- Holds the bearing that takes the closing force of a gripper's lead screw.
- Datum: the screw's axis and the bearing's upper face.
- Bearing: 17 mm outside, 6 mm wide, put in from above. Its inner ring and the 6 mm screw turn free.
- Two gripper frames stand 21 mm apart, one on each side of the axis, and are clamped against this part. M4 screws come through each of them 5.5 mm below the datum, at 15.5 mm each side of the axis.
- Frames are 45 mm wide here.
- A nut on the screw comes up to 20 mm below the datum.
- Load: 350 N downward on the outer ring.
- Two a year.

This part does two jobs: it carries 350 N from the bearing, and it sets the distance between the frames. A plain block of 6061-T6 does both, 21 × 45 mm and 10.5 mm high, milled from flat bar.

The bearing's seat is 16.99 mm and 6 mm deep, so the ring is held and its face lies flush. Under it 4.5 mm of floor remains. A 13.5 mm hole there leaves a ledge for the outer ring only. Shear round the seat is 350 / (π × 17 × 4.5) = 1.5 MPa.

Two M4 threads run right across, 15.5 mm from the axis, tapped in a jig. Screws from both frames meet the same thread, so no nuts are needed between the frames. About 5 mm of metal stays between thread and bearing.

The block ends 10.5 mm below the datum, well clear of the nut.

The model, in FreeCAD:

```python
"""Thrust block."""

import FreeCAD as App
import Part
from FreeCAD import Vector

LEAD = 0.5  # lead-in of bores and shafts
SNUG = 0.01
B606 = (6, 17, 6)
BODY_W = 45
SIDE_SCREW_Y = 15.5
SIDE_SCREW_DEPTHS = (63, 129)
FRAME_X = 10.5
THRUST_DEPTHS = (123.5, 134)
X = Vector(1, 0, 0)
Z = Vector(0, 0, 1)
SIDES = (1, -1)


def hole(shape, at, toward, d, depth, lead=0):
    """A bore from at; lead chamfers its mouth."""
    shape = shape.cut(Part.makeCylinder(d / 2, depth, at, toward))
    if lead:
        shape = shape.cut(Part.makeCone(d / 2 + lead, d / 2, lead, at, toward))
    return shape


t = THRUST_DEPTHS[1] - THRUST_DEPTHS[0]
part = Part.makeBox(2 * FRAME_X, BODY_W, t, Vector(-FRAME_X, -BODY_W / 2, -t))
part = hole(part, Vector(0, 0, 0), -Z, B606[1] - SNUG, B606[2], LEAD)
part = hole(part, Vector(0, 0, 0), -Z, B606[1] - 3.5, t)
for s in SIDES:
    at = Vector(FRAME_X, s * SIDE_SCREW_Y, THRUST_DEPTHS[0] - SIDE_SCREW_DEPTHS[1])
    part = hole(part, at, -X, 4, 2 * FRAME_X)

result = part.removeSplitter()
Part.show(result)
```
